In a pool robot the drive pulley turns on a hollow ABS post of the chassis, and the post must not wear. Design the part between them; there are two in each robot, 60,000 a year.

Measure from the shoulder at the post's foot, in mm. The post is 19.4 across there, 18.5 long, and tapers by 0.6 degrees a side. The acetal pulley's bore starts at 2.0 and is 22.7 across, tapering the same way. The shoulder is 21.8 across, and the chassis' ribs lie 0.3 behind it. The pulley is a cup with its floor at 19.0, so it can also drift inward by 0.5 onto the post's end, and needs something else to run on before that.

The belt pulls with up to 200 N, 12.5 from the shoulder. The pulley turns at 46 rpm both ways, flooded with chlorinated water and fine sand. A worn part should be replaceable without touching the chassis.

A thin flanged sleeve takes the wear and is swapped when it is worn. PP absorbs hardly any water, so the fit stays the same, and it makes an unlike pair with the acetal pulley. Clear of their bevels, pulley and sleeve touch from 2.5 to 18.0. At 200 N the mean pressure is 200 / (22.4 x 15.5) = 0.6 MPa; the belt pulls 2.25 outside the middle of that length, which makes it about 1.1 MPa at the outer end. The surface slides at only 0.05 m/s.

The bore is 19.3 mm, a light press on the post. The outside is 22.4 mm, which leaves the pulley 0.15 mm all round, and the wall is 1.5 mm. Bore and outside share the post's taper, so fit and play are the same along the whole length, and the taper is also the draft for injection moulding.

A flange 28.4 mm across and 1.7 mm thick stops the pulley's inward drift after 0.3 mm, which leaves 0.2 mm for wear before the cup's floor meets the post; the sleeve must be swapped by then. A bevel at the mouth of the bore starts it on the post.

CAD program (OpenSCAD, mm):

```openscad
// Drive bush. The wearing sleeve on the drive pulley's post.
//
// z runs outward along the post, whose shoulder is at z = 184.5.

$fn = 96;

SEAT_DRAFT = 0.6;  // in holes and on spigots
EAR_X1 = 184.5;
DRIVE_POST_D = 19.4;
DRIVE_POST_X = 203;
DRIVE_BUSH_R = 11.2;

function lean(length, draft) = abs(length) * tan(draft);

POST_TAPER = lean(DRIVE_POST_X - EAR_X1, SEAT_DRAFT);

bore = DRIVE_POST_D / 2 - 0.04;
r = DRIVE_BUSH_R;
top = EAR_X1 + 1.7;

module bush() {
    rotate_extrude()
        polygon([
            [bore + 0.5, EAR_X1],
            [r + 3, EAR_X1],
            [r + 3, top],
            [r, top],
            [r - POST_TAPER, DRIVE_POST_X - 0.5],
            [r - POST_TAPER - 0.5, DRIVE_POST_X],
            [bore - POST_TAPER, DRIVE_POST_X],
            [bore, EAR_X1 + 0.5]
        ]);
}

bush();
```
